One bracket carries both antennas at a drone's tail. It fits between two upright plates whose inner faces are 32 mm apart, each giving an M3 screw 131 mm behind the aircraft's middle and 4 mm above the floor plate; two more M3 screws rise through the floor at the same distance, 5.5 mm either side. A video antenna screws onto a 1/4-36 jack that points aft, 28 mm above the floor, with its 8 mm hexagon seated at 118 mm and 11 mm of barrel behind that. A control antenna's soft 4 mm stem comes up through the floor at x −9.5, 95 mm behind the middle, and its lead, with a 3 mm plug, goes on upward. The parts weigh a few grams; 300 brackets a year are required.

Three jobs at different places suit one printed piece, so I use PA12 without tooling. An 8 x 8 mm bar, 32 mm long, fills the space between the plates. Brass inserts in its ends and underside take the four screws, which ties both plates to the floor.

In front of the bar stands a tower 13 mm wide and 4.5 mm thick with a 6.7 mm hole for the jack. A hexagon pocket, 8.3 mm over flats and 2 mm deep, stops the jack from turning while its nut is tightened. A 2.5 mm rib braces the tower from the bar, against pulls on the antenna.

A 5 mm wide arm runs forward to the stem's socket. Its bore is 4.3 mm for 8 mm of height, enough length to glue the soft stem upright. Above that it narrows to 3.2 mm, which seats the stem and still passes the plug.

CAD program (FreeCAD, mm):

```python
"""Tail holder. A bar that screws the tail plates to the lower plate, a tower for the video antenna's jack, and an arm with the dipole's socket."""

import math

import FreeCAD as App
import Part
from FreeCAD import Vector

TAIL_X = 17
TAIL_T = 2
INSERT_D = 4
INSERT_HOLE_L = 5.5
LEAD_IN = 0.3
SMA_D = 6.35
SMA_FLATS = 8
SMA_FLANGE_T = 2
BAR_Y, HOLDER_BAR, HOLDER_SCREW_X, HOLDER_FLOOR_T = 131, 8, 5.5, 3.5
TOWER_Y, TOWER_T, TOWER_W, TOWER_RIB = 116, 4.5, 13, (2.5, 18)
ANTENNA_AT = 28
DIPOLE_X = -9.5
DIPOLE_Y = 95
DIPOLE_SEAT_AT = 8
DIPOLE_STEM_D = 4
DIPOLE_SOCKET_D, DIPOLE_SOCKET_H, DIPOLE_ARM_W, UFL_HOLE = 7.5, 10, 5, 3.2  # the U.FL plug of its lead passes the seat
SIDES = (1, -1)
HOLDER_SCREWS = [(s * HOLDER_SCREW_X, BAR_Y) for s in SIDES]

width = 2 * TAIL_X - TAIL_T

tower_floor = Part.makeBox(TOWER_W, BAR_Y - TOWER_Y, HOLDER_FLOOR_T, Vector(-TOWER_W / 2, TOWER_Y, 0))
arm = Part.makeBox(DIPOLE_ARM_W, BAR_Y - DIPOLE_Y, HOLDER_FLOOR_T, Vector(DIPOLE_X - DIPOLE_ARM_W / 2, DIPOLE_Y, 0))
web = Part.makeBox(-DIPOLE_X, BAR_Y - TOWER_Y, HOLDER_FLOOR_T, Vector(DIPOLE_X, TOWER_Y, 0))
bar = Part.makeBox(width, HOLDER_BAR, HOLDER_BAR, Vector(-width / 2, BAR_Y - HOLDER_BAR / 2, 0))

left = Vector(-TOWER_W / 2, TOWER_Y, ANTENNA_AT)
right = Vector(TOWER_W / 2, TOWER_Y, ANTENNA_AT)
sides = Part.makePolygon([left, Vector(-TOWER_W / 2, TOWER_Y, 0), Vector(TOWER_W / 2, TOWER_Y, 0), right])
top = Part.Arc(right, Vector(0, TOWER_Y, ANTENNA_AT + TOWER_W / 2), left).toShape()
tower = Part.Face(Part.Wire(sides.Edges + [top])).extrude(Vector(0, TOWER_T, 0))
jack_hole = Part.makeCylinder((SMA_D + 0.35) / 2, TOWER_T, Vector(0, TOWER_Y, ANTENNA_AT), Vector(0, 1, 0))

# keeps the jack from turning
corner = (SMA_FLATS + 0.3) / 2 / math.cos(math.pi / 6)
hexagon = [
    Vector(corner * math.cos(i * math.pi / 3), TOWER_Y, ANTENNA_AT + corner * math.sin(i * math.pi / 3))
    for i in range(6)
]
jack_seat = Part.Face(Part.makePolygon(hexagon + [hexagon[0]])).extrude(Vector(0, SMA_FLANGE_T, 0))

x = -TOWER_RIB[0] / 2
rib_profile = Part.makePolygon([
    Vector(x, TOWER_Y + TOWER_T, 0),
    Vector(x, BAR_Y, 0),
    Vector(x, BAR_Y, HOLDER_BAR),
    Vector(x, TOWER_Y + TOWER_T, TOWER_RIB[1]),
    Vector(x, TOWER_Y + TOWER_T, 0),
])
rib = Part.Face(rib_profile).extrude(Vector(TOWER_RIB[0], 0, 0))

dipole = Vector(DIPOLE_X, DIPOLE_Y, 0)
bore = (DIPOLE_STEM_D + 0.3) / 2
socket = Part.makeCylinder(DIPOLE_SOCKET_D / 2, DIPOLE_SOCKET_H, dipole)

holder = tower_floor.multiFuse([arm, web, bar, tower, rib, socket]).removeSplitter()

cuts = [
    jack_hole,
    jack_seat,
    Part.makeCylinder(UFL_HOLE / 2, DIPOLE_SOCKET_H, dipole),
    Part.makeCylinder(bore, DIPOLE_SEAT_AT, dipole),
    Part.makeCone(bore + LEAD_IN, bore, LEAD_IN, dipole),
]
for s in SIDES:
    cuts.append(Part.makeCylinder(INSERT_D / 2, INSERT_HOLE_L, Vector(s * width / 2, BAR_Y, HOLDER_BAR / 2), Vector(-s, 0, 0)))
for x, y in HOLDER_SCREWS:
    cuts.append(Part.makeCylinder(INSERT_D / 2, INSERT_HOLE_L, Vector(x, y, 0)))
for tool in cuts:
    holder = holder.cut(tool)

result = holder.removeSplitter()
Part.show(result)
```
